In a small outrunner motor, twelve magnets circle the stator. This part stands behind them, carries their flux from pole to pole and holds them at 45,000 rpm. Heights are from the motor's mounting face.

- Magnets: 3.2 mm wide, 4.6 mm tall, 0.17 g each, from 4.8 to 9.4 mm. Their backs lie on a 17.56 mm circle and are bonded. Flux density at their faces is about 1.2 T.
- An aluminium bell with a 17.64 mm spigot, from 8.4 to 11.4 mm, carries and centres this part. The spigot's lowest 1 mm is cut into teeth, which stand between the magnets and space them. The bell's shoulder at 11.4 mm stops it.
- A dab of balancing putty, 0.8 mm tall, needs a place inside, below the magnets.
- Leads pass underneath, up to 2.2 mm.
- Outside diameter at most 20 mm.
- Outdoor use; 1,200 a year.

Carrying flux calls for mild steel, and a free-cutting grade turns cleanly to a thin wall. The bore is 17.6 mm, a press fit on the 17.64 mm spigot and a close seat for the magnets' backs.

The wall is 0.8 mm. Half of each magnet's flux returns each way, and the ring is longer than the magnets, so averaged over its 7.6 mm the density is 1.6 x 4.6 x 1.2 / (0.8 x 7.6) = 1.45 T, which mild steel carries. At full speed each magnet presses outward with about 30 N, and the steel backs it.

The lower edge lies at 3.8 mm. That leaves 1 mm below the magnets for the putty and 1.6 mm above the leads. A 0.3 mm chamfer breaks the outer lower edge. Black paint keeps rust off.

The part in FreeCAD (millimetres):

```python
"""Flux ring."""

import FreeCAD as App
import Part
from FreeCAD import Vector

RING_D, RING_BORE, RING_LOW, RING_TOP = 19.2, 17.6, 3.8, 11.4


def turned(points):
    """The half section (radius, z) of a round piece, ready to revolve about z."""
    corners = [Vector(r, 0, z) for r, z in points]
    return Part.Face(Part.makePolygon(corners + corners[:1]))


ring = turned([
    (RING_BORE / 2, RING_LOW),
    (RING_D / 2 - 0.3, RING_LOW),
    (RING_D / 2, RING_LOW + 0.3),
    (RING_D / 2, RING_TOP),
    (RING_BORE / 2, RING_TOP),
]).revolve(Vector(0, 0, 0), Vector(0, 0, 1), 360)

result = ring
Part.show(result)
```
